- Job: take the drive from a small motor's pinion in a toy car's wheel and pass it to the next gear, slowing it 28:9 and then 28:10.
- Datum: the face of the case's boss at the foot of this gear's pin. Heights run along the pin.
- Pin: fixed steel, 1.5 across. The lid's boss faces the gear at 5.6.
- Motor pinion: acetal, 9 teeth, module 0.5, 20°, profile shift +0.35, centre 9.28 away, from −0.2 to 3.5.
- Next gear's wheel: acetal, 28 teeth, shift −0.35, centre 9.53 away, from 2.8 to 5.2.
- Axle's bearing boss: 6 across, 10.6 away, up to 2.2.
- About 3,600 rpm in use; up to 0.011 N·m at the current limit.
- Greased once, never serviced. 400,000 a year.

Two sets of teeth on one free-running body make a compound gear, moulded in one piece so that they can't slip on each other. Both mates are acetal, so I use nylon: unlike plastics wear each other less.

The large wheel has 28 teeth and runs from 0.1 to 2.2, under the next gear's wheel. With a shift of −0.35 its tip radius is 7.3 mm, inside the 7.6 mm that the axle's boss leaves. The small pinion has 10 teeth with a shift of +0.35, which keeps their roots thick. At the current limit its teeth carry 0.011 / 0.0025 = 4.4 N.

The pinion runs on to 5.4, past the next wheel, so the two stay in mesh over almost their full width through the 0.3 mm of end play. The bore is 1.62 mm for free running on the pin. A groove 0.9 mm deep in the wheel's underside evens out the wall, so the gear shrinks evenly and stays round.

The part in FreeCAD (millimetres):

```python
"""First gear. The pin's axis is z, and the datum, the face of the case's boss, lies at z = 43.4."""

import math
import FreeCAD as App
import Part
from FreeCAD import Vector

MODULE = 0.5
PRESSURE_ANGLE = 20
BACKLASH = 0.12
STAGES = ((9, 28), (10, 28), (10, 32))  # pinion and wheel
SHIFT = 0.35  # of the pinions; the wheels take as much off
GEAR_Z = ((43.5, 45.6), (46.2, 48.6), (50, 53))  # the wheel of each stage; with all end float taken up they pass each other by 0.3 or more
GEAR_PIN_D = 1.5
GEAR_PLAY = 0.12


def sin(angle):
    return math.sin(math.radians(angle))


def cos(angle):
    return math.cos(math.radians(angle))


def tan(angle):
    return math.tan(math.radians(angle))


def polar(r, angle, z):
    return Vector(r * cos(angle), r * sin(angle), z)


def gear_outline(teeth, shift, z):
    """Involute teeth at height z, one of them on +x."""
    pitch = MODULE * teeth / 2
    base, root, tip = pitch * cos(PRESSURE_ANGLE), pitch + MODULE * (shift - 1.25), pitch + MODULE * (shift + (0.9 if shift > 0 else 1))

    def involute(r):
        a = math.acos(min(base / r, 1))
        return math.tan(a) - a

    def half(r):
        return math.degrees((MODULE * (math.pi / 2 + 2 * shift * tan(PRESSURE_ANGLE)) - BACKLASH / 2) / (2 * pitch) + involute(pitch) - involute(r))

    start, edges = max(base, root), []
    step = 360 / teeth
    for k in range(teeth):
        at = 360 * k / teeth

        def spot(r, side, tooth=0):
            return polar(r, at + tooth * step + side * half(r), z)

        if root < base:
            edges.append(Part.LineSegment(spot(root, -1), spot(base, -1)).toShape())
        edges.append(Part.Arc(spot(start, -1), spot((start + tip) / 2, -1), spot(tip, -1)).toShape())
        edges.append(Part.LineSegment(spot(tip, -1), spot(tip, 1)).toShape())
        edges.append(Part.Arc(spot(tip, 1), spot((start + tip) / 2, 1), spot(start, 1)).toShape())
        if root < base:
            edges.append(Part.LineSegment(spot(base, 1), spot(root, 1)).toShape())
        edges.append(Part.LineSegment(spot(root, 1), spot(root, -1, 1)).toShape())
    return Part.Face(Part.Wire(edges))


stage = 0

(low, high), top = GEAR_Z[stage], GEAR_Z[stage + 1][1] + 0.2

wheel = gear_outline(STAGES[stage][1], -SHIFT, low).extrude(Vector(0, 0, high - low))
web = Part.makeCone(5, 4.9, 1.9, Vector(0, 0, low - 1)).cut(Part.makeCone(3, 3.1, 1.9, Vector(0, 0, low - 1)))
pinion = gear_outline(STAGES[stage + 1][0], SHIFT, high).extrude(Vector(0, 0, top - high))
bore = Part.makeCylinder((GEAR_PIN_D + GEAR_PLAY) / 2, top - low, Vector(0, 0, low))

gear = wheel.cut(web).fuse(pinion).removeSplitter().cut(bore)

result = gear
Part.show(result)
```
